Design the piece that joins a servo motor to a strain wave reducer in a robot's elbow and shuts the grease in between them. The datum is the reducer's mounting face.

- Reducer: 110 mm across, with a spigot 76 mm across and 6 mm long. An O-ring in a groove round the spigot seals against this piece's bore. Twelve M4 screws on a 101 mm circle go through it and this piece into the elbow.
- Elbow: an 88 mm bore, 11 mm deep, its face 8 mm behind the datum.
- Motor: face 18 mm behind the datum, pilot 50 × 3 mm, four M5 screws on a 70 mm circle that enter 7 mm. A 2 mm O-ring, squeezed to 1.5 mm, lies before the pilot.
- A rotating hub, 26 mm across, passes through the middle.
- A grease pipe, M6 × 0.75 with 10 mm of thread, enters radially 11.5 mm behind the datum, 30° round from a motor screw.
- The joint's 213 N m peak passes through the clamped faces.
- 800 a year.

All the seats are round and share one axis, so this is a turned part, in 6061-T6, with its holes drilled and tapped on the mill afterwards.

The rim is 110 mm across and 8 mm thick, clamped between reducer and elbow. At 213 N m each of the twelve screws has to hold about 350 N by friction. Behind the rim a spigot, 87.9 mm across and 10 mm long, enters the elbow's 11 mm seat without touching bottom.

The motor's recess is 4.5 mm deep: 3 mm for the pilot and 1.5 mm for the squeezed O-ring. The reducer's recess is 6.5 mm deep, and a 30 mm hole clears the hub by 2 mm all round.

The M5 threads are blind, because grease lies behind them; a little under 1 mm of metal remains past the drill's point. A 6 mm well from the reducer side meets the radial thread and gives the grease its way out.

The model, in CadQuery:

```python
"""J3 motor flange."""

import math
import cadquery as cq

LEAD = 0.5  # lead-in chamfer of seats and spigots
CORD_SQUEEZED = 1.5

# motor
MOTOR_PILOT, MOTOR_PILOT_H = 50, 3
MOTOR_PCD, MOTOR_SCREW, MOTOR_PITCH = 70, 5, 0.8

# reducer
REDUCER_OD, REDUCER_PCD, REDUCER_N, REDUCER_CLEAR = 110, 101, 12, 4.5
REDUCER_SPIGOT, REDUCER_SPIGOT_L, REDUCER_HUB = 76, 6, 26

# flange
THICK, SPIGOT, SPIGOT_L, PLAY, THREAD = 8, 88, 10, 0.1, 8.3
OUTLET_ANGLE, OUTLET_AT = 210, 3.5

# grease outlet
OUTLET_D, OUTLET_PITCH, OUTLET_THREAD, OUTLET_WELL = 6, 0.75, 10, 13

J3_MOTOR_TURN = -45


def polar(radius, angle):
    return radius * math.cos(math.radians(angle)), radius * math.sin(math.radians(angle))


def drilled(d, depth, pitch=0):
    """A drilled or tapped hole with its mouth at the origin, going down."""
    r, core, end = d / 2, (d - pitch) / 2, -depth - 2 * pitch
    step = [(core, -depth), (r, -depth)] if pitch else []
    profile = [(0, end - core * math.tan(math.radians(20))), (core, end), *step, (r, 0), (0, 0)]
    return cq.Workplane("XZ").polyline(profile).close().revolve(360, (0, 0, 0), (0, 1, 0))


back = -THICK - SPIGOT_L
floor = -REDUCER_SPIGOT_L - 0.5
hole = REDUCER_HUB / 2 + 2
pilot = back + MOTOR_PILOT_H + CORD_SQUEEZED
outlet_z = -THICK - OUTLET_AT  # how far behind its reducer the grease outlet lies
spigot_r = (SPIGOT - PLAY) / 2

# profile of the flange, in the reducer's frame
profile = [
    (REDUCER_OD / 2, 0),
    (REDUCER_OD / 2, -THICK),
    (spigot_r, -THICK),
    (spigot_r, back + LEAD),
    (spigot_r - LEAD, back),
    (MOTOR_PILOT / 2 + LEAD, back),
    (MOTOR_PILOT / 2, back + LEAD),
    (MOTOR_PILOT / 2, pilot),
    (hole, pilot),
    (hole, floor),
    (REDUCER_SPIGOT / 2, floor),
    (REDUCER_SPIGOT / 2, -LEAD),
    (REDUCER_SPIGOT / 2 + LEAD, 0),
]
body = cq.Workplane("XZ").polyline(profile).close().revolve(360, (0, 0, 0), (0, 1, 0))

# reducer screw holes
screw_holes = (
    cq.Workplane("XY", origin=(0, 0, -THICK))
    .polarArray(REDUCER_PCD / 2, 180 / REDUCER_N, 360, REDUCER_N)
    .circle(REDUCER_CLEAR / 2)
    .extrude(THICK + 1)
)
body = body.cut(screw_holes)

# motor threads, blind where grease lies behind
motor_thread = drilled(MOTOR_SCREW, THREAD, MOTOR_PITCH).rotate((0, 0, 0), (1, 0, 0), 180)
for k in range(4):
    x, y = polar(MOTOR_PCD / 2, 45 + J3_MOTOR_TURN + 90 * k)
    body = body.cut(motor_thread.translate((x, y, back)))

# grease well
x, y = polar(SPIGOT / 2 - OUTLET_WELL, OUTLET_ANGLE)
body = body.cut(drilled(OUTLET_D, floor - outlet_z + 1).translate((x, y, floor)))

# grease outlet, in from the rim
outlet = (
    drilled(OUTLET_D, OUTLET_THREAD + 0.5, OUTLET_PITCH)
    .rotate((0, 0, 0), (0, 1, 0), 90)
    .translate((SPIGOT / 2, 0, outlet_z))
    .rotate((0, 0, 0), (0, 0, 1), OUTLET_ANGLE)
)
result = body.cut(outlet)
```
